Three metal parts meet at the mouth of our centrifuge's chamber, and one soft ring has to seal them. Take heights from the deck's top face and radii from the spindle.

The deck is 1.5 mm thick with a round opening of radius 169 mm; the ring must hold on to that edge by itself. The shut lid's underside is flat from radius 166 outward, 8 mm above the deck. Inside that, its collar slopes down to deck level at about radius 156. The bowl's rim is 4.5 mm down, flat from radius 171 to 177; its bore has a radius of 166.

Plate carriers swing out to radius 160.1, from 9 mm down. The lid must close with less than 50 N in all, so the seal may take only part. Spills, water and 70% ethanol must not get past, at chamber temperatures up to 55 °C. 2,000 a year.

Silicone stands the ethanol and 55 °C, and stays soft enough for a light lid. The ring is compression moulded in one piece, so there is no joint to leak.

A groove grips the deck's 1.5 mm edge. Above the deck the ring overlaps by 8 mm, which covers the cut edge. Below, a ledge of only 2.2 mm and a lip that folds let it be pushed in by hand.

Sealing is done by thin lips that bend, since squeezing a solid section would take far more force. The upper lip thins to about 1.2 mm and stands 9.5 mm high, so the lid bends it by 1.5 mm. The lower lip bends 1.4 mm on the bowl's rim. A skirt reaches 12 mm below the deck's top and presses 0.5 mm into the bowl's bore, so liquid running down the ring ends up in the bowl. The inside stays at radius 161 or more, clear of the carriers.

The model, in OpenSCAD:

```openscad
// Rim ring. Grips the deck's edge. Its upper lip seals on the lid, its lower lip on the bowl's rim, its skirt inside the bowl.

$fn = 360;

SKIN = 1.5;
MOUTH_R = 169;
BOWL_R = 166;
BOWL_TOP = -4.5;
RIM_R = 177;
// the rim ring
LIP_R = 175;
LID_SQUEEZE = 1.5;
BOWL_SQUEEZE = 1.4;
SKIRT_SQUEEZE = 0.5;
LINER_Z = 8;
ARC_STEP = 5;  // degrees per facet of a rounded corner

function unit(v) = v / norm(v);

// The points of an arc of radius r that rounds corner p between its neighbours a and b.
function rounded(a, p, b, r) =
    let (
        u = unit(a - p),
        v = unit(b - p),
        half = acos(u * v) / 2,
        centre = p + unit(u + v) * r / sin(half),
        start = p + u * r / tan(half) - centre,
        from = atan2(start[1], start[0]),
        sweep = (cross(u, v) < 0 ? 1 : -1) * (180 - 2 * half),
        n = ceil(abs(sweep) / ARC_STEP)
    )
    [for (i = [0 : n]) centre + r * [cos(from + sweep * i / n), sin(from + sweep * i / n)]];

// A face through corners [x, y] or [x, y, radius].
module outline(corners) {
    n = len(corners);
    xy = [for (c = corners) [c[0], c[1]]];
    polygon([
        for (i = [0 : n - 1])
            each len(corners[i]) == 3
                ? rounded(xy[(i + n - 1) % n], xy[i], xy[(i + 1) % n], corners[i][2])
                : [xy[i]]
    ]);
}

// A section [r, z] revolved about z.
module turned(corners) {
    rotate_extrude() outline(corners);
}

top = LINER_Z + LID_SQUEEZE;
bottom = BOWL_TOP - BOWL_SQUEEZE;
skirt = BOWL_R + SKIRT_SQUEEZE;

turned([
    [RIM_R, 0],
    [RIM_R, 3, 1.5],
    [170.4, 3.4, 1.2],
    [170.4, 5.5, 1.2],
    [LIP_R, top - 1],
    [LIP_R - 0.6, top],
    [167, 5.4, 6],
    [161, -1, 4],
    [163.5, -12, 1],
    [skirt, -12],
    [skirt + 0.2, -3.4, 1],
    [170.4, -3.4, 2],
    [LIP_R - 0.7, bottom],
    [LIP_R, bottom + 1],
    [171.2, -SKIN],
    [MOUTH_R, -SKIN],
    [MOUTH_R, 0]
]);
```
